This is the clockwise propeller (seen from above) of a four-rotor drone. Two per aircraft make 400,000 a year. Datum: rotor axis and the driver's top face.

- Driver: 3.9 mm round, with flats 3.0 mm apart over its top 3 mm; round again down to -10.
- A 1.4 mm screw enters the driver's top; its head is 2.7 mm across and 1.15 mm high.
- A push-in cap: spigot 6.64 mm across and 1.65 mm deep, with two nibs 0.13 mm high, 1.05 mm below its shoulder. It must come off with a nail.
- The motor's cover tops out at -10.3, up to 14 mm from the axis. The next rotor is 110 mm away.

It must lift 0.32 N at 8,000 rpm, and survive a jam at 12.8 mN·m and frequent knocks against furniture.

Knocks decide the material: PP bends and springs back where a stiffer plastic would chip. It is also light and moulds well in thin sections.

Lift is cheapest from a large slow disc, so the diameter is 98 mm, which leaves 12 mm to the next one if that is the same size. The blade angle falls from 24° at 14 mm radius to about 12° at the tip, as blade speed rises. Thickness goes from 1.1 to 0.9 mm over the same length. Each blade lifts 0.16 N about 31 mm from the hub, or 5 N·mm, which is only a few MPa at the root.

The hub's bore copies the driver's flats with 0.05 mm of room each side. In a jam they carry 7.7 N each, about 2.4 MPa on average and twice that at the edges. The screw only holds the propeller down, through a 0.9 mm floor.

Above it a 6.6 mm well takes the cap's spigot, with a groove for its nibs. Two notches in the rim let a nail under the cap.

The model, in CadQuery:

```python
"""Propeller A. The rotor's axis is z, and the driver's top face, the brief's datum, lies at z = 42.8."""

import math
import cadquery as cq

PROP_R = 49
BLADE = [(1, (-3.6, 42), (4, 44.2), 1.3), (7, (-5.4, 39.2), (6, 44.8), 1.25), (14, (-7.6, 38.4), (8.1, 45.4), 1.2),
         (23, (-7.1, 39.7), (8.1, 45.7), 1.1), (36, (-6, 42), (6.7, 46), 1), (50, (-4.9, 44.2), (5.2, 46.3), 0.9)]
BLADE_LEADING = [(2, 3.2), (8, 5.5), (15, 7.4), (24, 7.2), (36, 5.9), (PROP_R, 4.3)]
BLADE_TRAILING = [(2, -2.2), (7.5, -4.9), (13.5, -7), (PROP_R, -4.1)]
BLADE_CAMBER, BLADE_EDGE, BLADE_TIP_R = 0.06, 0.55, 2.6
HUB_BOTTOM, HUB_STEP, HUB_TOP, STEM_D, HUB_D = 33.1, 41.5, 45.5, 5.9, 8.6
PRY_W, PRY_DEPTH = 3, 0.6  # two notches in the hub's rim take a nail under the cap
SMALL_HOLE = 1.6
PLAY = 0.1
CAP_BEAD = 0.13
BEAD_W = 0.9
SHUT_OFF = 4  # draft of the two notches
DOG_D, DOG_FLATS, DOG_SHOULDER, DOG_TOP = 3.9, 3, 39.8, 42.8  # the propeller's driver
HUB_FLOOR, HUB_WELL, HUB_BEAD = 43.7, 6.6, 44.45


def post(d, root, tip, draft):
    """A round post or core pin on the z axis, d across at its tip and wider toward its root."""
    if not draft:
        return cq.Workplane("XY", origin=(0, 0, root)).circle(d / 2).extrude(tip - root)
    wide = d / 2 + abs(tip - root) * math.tan(math.radians(draft))
    cone = cq.Solid.makeCone(wide, d / 2, abs(tip - root), cq.Vector(0, 0, root), cq.Vector(0, 0, tip - root))
    return cq.Workplane(obj=cone)


def bead(d, z, height):
    """A V-shaped ring round a spigot or bore of diameter d on the z axis."""
    r = d / 2
    section = [(r - 0.4, z - BEAD_W / 2), (r - 0.05, z - BEAD_W / 2), (r + height, z - 0.1),
               (r + height, z + 0.1), (r - 0.05, z + BEAD_W / 2), (r - 0.4, z + BEAD_W / 2)]
    return cq.Workplane("XZ").polyline(section).close().revolve(360, (0, 0, 0), (0, 1, 0))


def aerofoil(r, tail, nose, t):
    """The blade's section at radius r, from its two edges and its thickness."""
    (c0, z0), (c1, z1) = tail, nose
    edge = BLADE_EDGE / 2
    c, z = (c0 + c1) / 2, (z0 + z1) / 2 + BLADE_CAMBER * (c1 - c0)
    return (
        cq.Workplane("YZ", origin=(r, 0, 0))
        .moveTo(c0, z0 + edge)
        .threePointArc((c, z + t / 2), (c1, z1 + edge))
        .lineTo(c1, z1 - edge)
        .threePointArc((c, z - t / 2), (c0, z0 - edge))
        .close()
        .val()
    )


def leading_edge():
    """The blade's leading edge, the arc that rounds it into the tip, and the y at which that arc ends."""
    curve = cq.Edge.makeSpline([cq.Vector(x, y, 0) for x, y in BLADE_LEADING])
    # the arc starts where its centre lies BLADE_TIP_R inside the tip
    low, high = 0.0, 1.0
    for _ in range(50):
        middle = (low + high) / 2
        if curve.positionAt(middle).x + BLADE_TIP_R * curve.tangentAt(middle).y < PROP_R - BLADE_TIP_R:
            low = middle
        else:
            high = middle
    start, along = curve.positionAt(low), curve.tangentAt(low)
    tip_y = start.y - BLADE_TIP_R * along.x
    arc = cq.Edge.makeTangentArc(start, along, cq.Vector(PROP_R, tip_y, 0))
    return curve.trim(curve.paramAt(0.0), curve.paramAt(low)), arc, tip_y


def blade():
    leading, tip_arc, tip_y = leading_edge()
    plan = (
        cq.Sketch()
        .edge(leading)
        .edge(tip_arc)
        .spline(BLADE_TRAILING[:3])
        .segment(BLADE_TRAILING[2], BLADE_TRAILING[3])
        .segment(BLADE_TRAILING[3], (PROP_R, tip_y))
        .segment(BLADE_LEADING[0], BLADE_TRAILING[0])
        .assemble()
        .vertices(cq.selectors.NearestToPointSelector((*BLADE_TRAILING[3], 0)))
        .fillet(BLADE_TIP_R)
    )
    sheet = cq.Solid.makeLoft([aerofoil(*section) for section in BLADE])
    return cq.Workplane("XY").placeSketch(plan).extrude(HUB_TOP + 5).intersect(cq.Workplane(obj=sheet))


def dog_outline(grow, bottom):
    """The propeller driver's outside: round below, with two flats above."""
    r = DOG_D / 2 + grow
    flats = post(2 * r, DOG_SHOULDER - 1, DOG_TOP, 0).intersect(
        cq.Workplane("XY", origin=(0, 0, 40)).box(6, DOG_FLATS + 2 * grow, 20)
    )
    return post(2 * r, bottom, DOG_SHOULDER + 2 * grow, 0.5).union(flats)


one_blade = blade().mirror("XZ")

# two notches, wider toward the top
notch_top = PRY_W / 2 + (1 + PRY_DEPTH) * math.tan(math.radians(SHUT_OFF))
notches = (
    cq.Workplane("XZ")
    .polyline([(-PRY_W / 2, HUB_TOP - PRY_DEPTH), (PRY_W / 2, HUB_TOP - PRY_DEPTH),
               (notch_top, HUB_TOP + 1), (-notch_top, HUB_TOP + 1)])
    .close()
    .extrude(HUB_D, both=True)
)

result = (
    post(STEM_D, HUB_STEP + 0.5, HUB_BOTTOM, 0.6)
    .union(post(HUB_D, HUB_TOP, HUB_STEP, 0.6))
    .union(one_blade)
    .union(one_blade.rotate((0, 0, 0), (0, 0, 1), 180))
    .cut(dog_outline(PLAY / 2, HUB_BOTTOM - 1))
    .cut(post(HUB_WELL, HUB_TOP + 1, HUB_FLOOR, 0))
    .cut(post(SMALL_HOLE, DOG_TOP - 1, HUB_TOP, 0))
    # the chamfer at the mouth of the driver's bore
    .cut(post(DOG_D + 2 * PLAY - 0.1, HUB_BOTTOM, HUB_BOTTOM + 0.15 + 0.05, 45))
    .cut(bead(HUB_WELL, HUB_BEAD, CAP_BEAD))
    .cut(notches)
)
```
